- Closes the tail end of a linear axis, carries the free end of its ball screw and stops the carriage.
- Datum: the base's underside, centre line and end face.
- Base end: 40 wide, 20 high. M4 threads 11 deep at ±10, 10 up; sliding holes for 3 mm dowels, 6 deep, at ±17, 17 up.
- Bearing: 19 mm outside, 6 wide, axis 50 up, lying 1 to 7 mm out from the end face. It is held on the shaft, whose tip reaches 9.5 mm out, and must follow 0.1 mm of thermal growth.
- Carriage: a flat face meets the plate round the screw's axis with up to 1.0 kN, pushing outward.
- A payload may pass over at 70 up. The machine's surface lies level with the underside.
- Dry, indoors. 1,000 needed yearly.

The stop load decides the thickness. It pushes outward 50 mm up, while the screws sit 10 mm up, so they share 1.0 × 50 / 10 = 5 kN, or 2.5 kN each. Two M4 tightened to 2.5 N m clamp about 3.1 kN each, so the plate can't tip off, but the joint opens a little at its upper edge; the stop is to be tested. Through the counterbored holes a 42 × 9 mm section keeps a modulus of about 370 mm³; 1,000 N × 40 mm over that is about 110 MPa, well below the yield of 6061-T6.

The bearing has to slide, so its 19 mm H7 seat goes straight through with no shoulder. It is cut in the same set-up as the dowel holes and the inner face, which puts it on the screw's line. The dowels are pressed 5 mm into the plate.

The top is at 65, under the payload. The lower edge stays 0.2 mm above the machine's surface, so the plate never lifts the base. Milled from plate and black anodised, seat masked.

CAD program (CadQuery, mm):

```python
"""Tail plate."""

from math import radians, tan
import cadquery as cq

CLEARANCE = {2: 2.2, 2.5: 2.7, 3: 3.4, 4: 4.5, 5: 5.5}
CBORE_D = {2.5: 4.8, 3: 6, 4: 8}
DRILL_ANGLE = 140
EDGE = 0.3  # broken edges
REAM_STOCK, REAM_ROOM = 0.2, 1  # a reamer's pilot hole is so much narrower and deeper
DOWEL_PRESS = 0.02  # the hole that holds a dowel is reamed so much under it
AXIS_H = 50  # screw axis above the underside
BASE_H = 20
SLOT_X = 10
CORE_HOLES = [(x, BASE_H / 2) for x in (-SLOT_X, SLOT_X)]
TAIL_W, TAIL_H, TAIL_T, PLATE_R = 42, 65, 9, 2
PLATE_CBORE = 4.6
PLATE_LIFT = 0.2  # the plates stay clear of the face that the base is bolted to
PLATE_DOWELS = [(x, 17) for x in (-17, 17)]  # in the base's upper corners, they put each plate's bore on the screw's axis
PLATE_DOWEL_D = 3
PLATE_DOWEL_IN = 5
TAIL_BEARING_D = 19


def point(d):
    """Length of a drill's point."""
    return d / 2 / tan(radians(DRILL_ANGLE / 2))


def dowel_hole(d, depth, fit=0):
    """A reamed hole up from z = 0 with a chamfered mouth, its pilot hole and the drill's point."""
    r = (d + fit) / 2
    drill_d, drill_depth = d - REAM_STOCK, depth + REAM_ROOM
    return (
        cq.Workplane("XZ")
        .polyline([
            (0, 0),
            (r + EDGE, 0),
            (r, EDGE),
            (r, depth),
            (drill_d / 2, depth),
            (drill_d / 2, drill_depth),
            (0, drill_depth + point(drill_d)),
        ])
        .close()
        .revolve(360, (0, 0), (0, 1))
    )


def end_plate(width, height, thickness):
    """A plate on the end of the base, located by two dowels and held by two screws: z = 0 is its inner face."""
    plate = (
        cq.Workplane("XY", origin=(0, PLATE_LIFT, 0))
        .box(width, height - PLATE_LIFT, thickness, centered=(True, False, False))
        .edges("|Z and >Y")
        .fillet(PLATE_R)
        .faces("<Z or >Z")
        .edges()
        .chamfer(EDGE)
        .faces(">Z")
        .workplane(origin=(0, 0, thickness))
        .pushPoints(CORE_HOLES)
        .cboreHole(CLEARANCE[4], CBORE_D[4], PLATE_CBORE)
    )
    dowel = dowel_hole(PLATE_DOWEL_D, PLATE_DOWEL_IN, -DOWEL_PRESS)
    for x, y in PLATE_DOWELS:
        plate = plate.cut(dowel.translate((x, y, 0)))
    return plate


blank = end_plate(TAIL_W, TAIL_H, TAIL_T)
result = (
    blank.faces(">Z")
    .workplane(origin=(0, AXIS_H, TAIL_T))
    .hole(TAIL_BEARING_D)  # bored through, so that the bearing floats as the screw warms
    .edges(cq.selectors.RadiusNthSelector(-1))
    .chamfer(EDGE)
)
```
